- Lies under two drone batteries and softens a hard landing for them and for the frames below.
- Datum: aircraft centre; x right as seen from the front, y aft.
- Packs: 5.4 kg each, 110 × 280 mm, centred at x ±58, from y -100 to 180.
- Plate below: flat, with two openings 52 × 84 mm, corner radius 12, centred at (±72, 46), which must stay open.
- Room: 238 mm between frame arms; 6 mm between plate and packs.
- Landing: up to 2 m/s. The packs should not press on the plate with more than about 4 kN.
- In normal flight it must hold the packs without sinking.
- 60 a year.

The two packs hit with 10.8 × 2² / 2 = 21.6 J. A springy rubber would throw them back up, so I use polyurethane impact foam, which yields at a nearly steady force.

I aim at 3.4 kN, or 32 g on the packs. They rest on about 49,900 mm², so the foam must yield near 0.07 MPa. In level flight they press with only 106 N, far below that. Of the 6 mm thickness about 4 mm is useful stroke, which takes 3.4 kN × 4 mm = 13.6 J. The rest goes into the structure. Force and stroke are still to be tested.

The pad is one piece, 220 × 274 mm, and stays 3 mm inside the packs' outline. Its openings match the plate's. It is laser-cut from sheet and bonded down, and is replaced once crushed.

CAD program (CadQuery, mm):

```python
"""Pack pad."""

import cadquery as cq

PACK_W = 110
PACK_Y = (-100, 180)
PACK_CORNER = 8
PACK_PLAY, DIVIDER_T = 1.5, 3                # on each side of a pack
PACK_X = DIVIDER_T / 2 + PACK_PLAY + PACK_W / 2
PACK_PAD_T = 6
PACK_WINDOW, PACK_WINDOW_AT = (52, 84, 12), (72, 46)   # in keel plate and pad, between the frames

window_w, window_h, window_r = PACK_WINDOW
window_x, window_y = PACK_WINDOW_AT

windows = (
    cq.Workplane("XY")
    .pushPoints([(window_x, window_y), (-window_x, window_y)])
    .rect(window_w, window_h)
    .extrude(PACK_PAD_T)
    .edges("|Z")
    .fillet(window_r)
)

result = (
    cq.Workplane("XY")
    .center(0, (PACK_Y[0] + PACK_Y[1]) / 2)
    .rect(2 * (PACK_X + PACK_W / 2 - 3), PACK_Y[1] - PACK_Y[0] - 6)
    .extrude(PACK_PAD_T)
    .edges("|Z")
    .fillet(2 * PACK_CORNER)
    .cut(windows)
)
```
